At each end of our robot track a removable stop catches the carriage. We need the fixed piece on the bed that this stop stands on; two per track, 800 a year.

The bed's beam is a hollow steel section with a 10 mm wall. On its top there is a free strip 80 mm wide. Beside the strip lies a rail seat 20 mm high, and the stop's foot overhangs it without touching. Along the strip's other side lies the cable chain's deck, a 4 mm sheet, which the foot overhangs too.

The foot is 400 x 140 x 30 mm. Six M20 x 55 screws come down through it on its centre line, 45 mm from the rail seat, at −175, −50, 5, 60, 115 and 170 mm from its middle, plus being toward the carriage. The buffer pushes along the track with 41 kN, 195 mm above the beam. The stop must come off and go back on in place, indoors, on a painted bed.

The beam's 10 mm wall is too thin for M20 threads, so the threads go into a solid bar welded on top. Mild steel S235 welds to the beam without preparation and comes as flat bar, so the piece is sawn to length and tapped.

It is 400 mm long, like the foot. The push makes 41 x 0.195 = 8 kNm at the beam, which is about 20 kN up and down at the bar's ends. A width of 60 mm leaves 15 mm of the strip on the rail seat's side and 5 mm on the other for the welds.

The thickness is 30 mm. The screws reach 25 mm into it, 1.25 times their diameter, and end 5 mm short of the beam. It also holds the foot 10 mm above the rail seat. All six threads run right through, so chips fall out before welding.

The model, in build123d:

```python
"""Stop pad."""

import math
from dataclasses import dataclass
from build123d import *

X, Y, Z = Vector(1, 0, 0), Vector(0, 1, 0), Vector(0, 0, 1)
ON_BASE = (Align.CENTER, Align.CENTER, Align.MIN)
CUT = Mode.SUBTRACT
STOCK = 3  # on the machined faces of castings
LEAD = 0.5  # lead-in chamfer
PITCH = {3: 0.5, 4: 0.7, 5: 0.8, 6: 1, 8: 1.25, 10: 1.5, 12: 1.75, 16: 2, 20: 2.5, 24: 3}
CLEARANCE = {3: 3.4, 4: 4.5, 5: 5.5, 6: 6.6, 8: 9, 10: 11, 12: 13.5, 16: 17.5, 20: 22, 24: 26}
COUNTERBORE = {6: 12, 8: 15, 10: 18, 12: 22, 16: 28, 20: 34, 24: 50}


def frame(origin, normal, x_dir=None):
    normal = Vector(normal).normalized()
    return Plane(origin=origin, z_dir=normal, x_dir=x_dir or (X if abs(normal.X) < 1e-9 else Z if abs(normal.Z) < 1e-9 else Y))


def level(z, way=1):
    return frame(Z * z, Z * way)


def revolved(points):
    """A solid of revolution about z from (radius, z) corners."""
    with BuildPart() as solid:
        with BuildSketch(Plane.XZ):
            Polygon(*points, align=None)
        revolve(axis=Axis.Z)
    return solid.part


@dataclass
class Holes:
    """Drilled holes under a face. With a pitch they are tapped to that depth; blind ones end in the drill's point."""
    face: Plane
    d: float
    depth: float
    spots: tuple = ((0, 0),)
    pitch: float = 0
    blind: bool = False
    reamed: bool = False
    above: float = 0  # metal that may stand over the face
    flat: bool = False

    @property
    def drill(self):
        return round(self.d - self.pitch + 1e-6, 1) if self.pitch else self.d - 0.2 if self.reamed else self.d

    @property
    def drilled(self):
        return self.depth + (math.ceil(3 * self.pitch) if self.blind else 0)

    @property
    def point(self):
        """Drills over 25 have a flat end."""
        return self.drill / 2 / math.tan(math.radians(59)) * (self.drill <= 25 and not self.flat)

    def tool(self):
        r, core = self.d / 2, self.drill / 2
        tip = list(dict.fromkeys([(core, -self.depth), (core, -self.drilled)])) if core < r else []
        end = [*tip, (0, -self.drilled - self.point)] if self.blind else [(0, -self.depth)]
        return revolved([(0, self.above), (r, self.above), (r, -self.depth), *end])


def tapped(face, d, depth, spots=((0, 0),), blind=True, above=0):
    return Holes(face, d, depth, spots, PITCH[d], blind, above=above)


@dataclass
class Seat:
    """A round machined floor with the wall over it. cored: the casting is open to this diameter; floor: the floor is faced in to this one."""
    name: str
    face: Plane
    d: float
    high: float = STOCK + 1
    cored: float = 0
    floor: float = None
    spots: tuple = ((0, 0),)
    fit: bool = False  # H7, with a lead-in
    spigot: bool = False  # what lies inside the cored diameter stays

    def tool(self):
        r, inner = self.d / 2, self.cored / 2 * self.spigot
        mouth = [(r, self.high - LEAD), (r + LEAD, self.high)] if self.fit else [(r, self.high)]
        return revolved([(inner, 0), (r, 0), *mouth, (inner, self.high)])


def machine(*features):
    """Cuts holes, seats and flats from the piece that is being built."""
    for feature in features:
        tool = feature.tool()
        with Locations(feature.face), Locations(*feature.spots):
            add(tool, mode=CUT)


@dataclass
class Bolting:
    """A pattern of screws. Its plane is the joint face, with z toward the heads."""
    spots: tuple
    d: int
    grip: float
    length: int

    def clear(self, joint, below=0):
        return Holes(joint.offset(self.grip), CLEARANCE[self.d], self.grip + below, self.spots)

    def sunk(self, joint, high, d=None):
        return Seat("screw head seats", joint.offset(self.grip), d or COUNTERBORE[self.d], high, spots=self.spots)

    def threads(self, joint, through=None):
        return tapped(joint, self.d, through or math.ceil(self.length - self.grip + 2 * PITCH[self.d]), self.spots, blind=not through)


STOP_PAD, STOP_FOOT = (400, 60, 30), (400, 140, 30)  # a stop unbolts, so that the carriage can run off the end
STOP_SCREWS = Bolting(tuple((x, 0) for x in (-175, -50, 5, 60, 115, 170)), 20, STOP_FOOT[2], 55)
STOP_PAD_HOLES = [STOP_SCREWS.threads(level(STOP_PAD[2]), STOP_PAD[2])]
sizes = STOP_PAD
holes = STOP_PAD_HOLES

with BuildPart() as bar:
    Box(*sizes, align=ON_BASE)
    machine(*holes)

result = bar.part
```
